This piece ties together the front of a small delivery robot's welded steel frame and carries both front suspension struts. We need 200 a year.

Datum: the top of the floor plate, on the centreline, under the middle of the piece. x is across, y rearward, z up.

- Two 30 × 30 mm rails, 1.5 mm wall, lie on the plate at x = ±190. Their front ends are at y = 15.
- A like rail runs forward along x = 0, starting at y = −15.
- Four 3 mm strut lugs stand at z = 30, centred on x = ±173.5 and ±206.5, with feet from y = −15 to 15.
- Each strut acts vertically at x = ±190, y = −45, with up to 500 N when a castor hits a step.

There is room for 500 mm across. It works indoors, over floors that are sometimes wet.

The struts act 45 mm ahead of this piece, so each one twists it with 500 N × 45 mm = 22.5 N m. A closed section suits that best. I take the rails' own 30 × 30 × 1.5 mm square tube in S235: it fills the space between the rail ends and the centre rail, and its top comes level with theirs. Round the wall's mid-line it encloses 28.5² = 812 mm², so the twist makes 22,500 / (2 × 812 × 1.5) = 9 MPa of shear.

The length is 440 mm. The outer lugs' outer faces stand at 208 mm, which leaves 12 mm of tube beyond them for the weld. Both ends are sawn square and are open during welding, so gas escapes without a vent hole. The piece needs no other machining.

The model, in FreeCAD:

```python
"""Front member. The origin is the middle of the tube, 15 mm above the brief's datum."""

import FreeCAD as App
import Part
from FreeCAD import Vector

RAIL = 30
RAIL_WALL = 1.5
RAIL_R = 2.5
FRONT_L = 440


def rounded_bar(w, h, r, length):
    bar = Part.makeBox(length, w, h, Vector(-length / 2, -w / 2, -h / 2))
    long_edges = [e for e in bar.Edges if e.BoundBox.XLength > length / 2]
    return bar.makeFillet(r, long_edges)


def box_section(w, h, wall, r, length):
    outer = rounded_bar(w, h, r, length)
    inner = rounded_bar(w - 2 * wall, h - 2 * wall, r - wall, length)
    return outer.cut(inner)


member = box_section(RAIL, RAIL, RAIL_WALL, RAIL_R, FRONT_L)

result = member
Part.show(result)
```
